In a servo motor's front shield, a 6202 bearing (35 mm outside) has to be held endwise against its shoulder, and this part does the holding from the rear. The outer ring stands 0.08 to 0.2 mm out of its seat, in the floor of a 55.4 mm recess; everything inside 30 mm diameter turns with the shaft or is the bearing's seal, and three M3 threads lie on a 45 mm circle, 120° apart. The shaft can push rearward with 100 N, the rotor's end turns 14 mm behind the ring, and 2,000 motors a year take one each.

A flat ring is all this needs, so it is laser cut from 3 mm S355 and zinc plated; no tool has to be paid for.

The bore is 30 mm. It stays off the seal and the turning parts, and still covers 2.5 mm of the outer ring's face all round. The outside is 55 mm, which drops into the recess with 0.2 mm to spare at each side and leaves 3.3 mm of metal outside the 3.4 mm screw holes.

Since the bearing stands proud, the plate lands on the ring before it reaches the shield, and the screws' force goes into the bearing. A push of 100 N adds only 33 N to each screw. It acts about 6 mm inside the screw circle, a short lever for a 3 mm plate. With their heads, plate and screws take 6 mm of the 14 mm to the rotor.

CAD program (build123d, mm):

```python
"""Bearing keeper."""

from math import cos, radians, sin
from build123d import *

KEEPER_D = 55
KEEPER_BORE = 30
KEEPER_T = 3
KEEPER_PCD = 45
TRIPOD = 30  # angle of the first of three screws round the shaft
CLEAR = {2.5: 2.9, 3: 3.4, 4: 4.5}


def turned(point, angle):
    """A point turned about the origin; a corner radius behind it is kept."""
    x, y, *radius = point
    c, s = cos(radians(angle)), sin(radians(angle))
    return (x * c - y * s, x * s + y * c, *radius)


def around(point, count, start=0):
    return [turned(point, start + 360 * k / count) for k in range(count)]


KEEPER_HOLES = around((KEEPER_PCD / 2, 0), 3, TRIPOD)


def ring(outside, bore=0):
    with BuildSketch() as sketch:
        Circle(outside / 2)
        if bore:
            Circle(bore / 2, mode=Mode.SUBTRACT)
    return sketch.sketch


with BuildPart() as keeper:
    extrude(ring(KEEPER_D, KEEPER_BORE), KEEPER_T)
    with Locations(*KEEPER_HOLES):
        Hole(CLEAR[3] / 2)

result = keeper.part
```
